Seven places in a toy quadcopter need the same small spring, 350,000 pieces a year in all. Each takes up moulding tolerance and keeps an electronic part pressed on its seat in flight and in falls.

- Four press the flight board, each from a round plastic face 4.3 mm across.
- Two press the camera's Wi-Fi board from a flat plate above. The tighter spot there lies between a shield can and a ribbon socket, 5.5 mm apart.
- One presses the back of the lens sensor block, 9.7 mm square, against its front wall.

In the first six the gap is 2.2 mm nominal. Behind the sensor block, which leans, it is 2.3 mm in the middle of the spring's place and widens upward by 0.14 mm per mm. In all seven it can vary by 0.2 mm either way. We want 1.5 to 2 N in each place. The part must not conduct or scratch, and it has to stay in place while the craft is put together by hand.

One disc for all seven places means one die and nothing to mix up. It is firm foam with adhesive on one side, which neither conducts nor scratches, and it stays where it is stuck during assembly.

The tightest spot allows 5.5 mm, so the disc is 5 mm across. Being round, it needs no turning when it is stuck on.

It is 3 mm thick and is squeezed to 2.2 mm, or by 27 %. With the gap 0.2 mm wider it is still squeezed by 0.6 mm, so it never comes loose. Behind the leaning sensor block that squeeze is 0.5 mm in the middle, 0.8 mm at the disc's lower edge and under 0.2 mm near its top, so it holds there too. Foam that pushes back with 100 kPa gives 19.6 mm² x 0.1 = 2 N on a full face. Behind the 4.3 mm faces about 14.5 mm² is pressed, which gives 1.5 N. At the sensor block the mean squeeze is 0.7 mm in place of 0.8 mm, which leaves about 1.7 N.

The part in CadQuery (millimetres):

```python
"""Cushion."""

import cadquery as cq

CUSHION_D = 5
CUSHION_T = 3

cushion = cq.Workplane("XY").circle(CUSHION_D / 2).extrude(CUSHION_T)

result = cushion
```
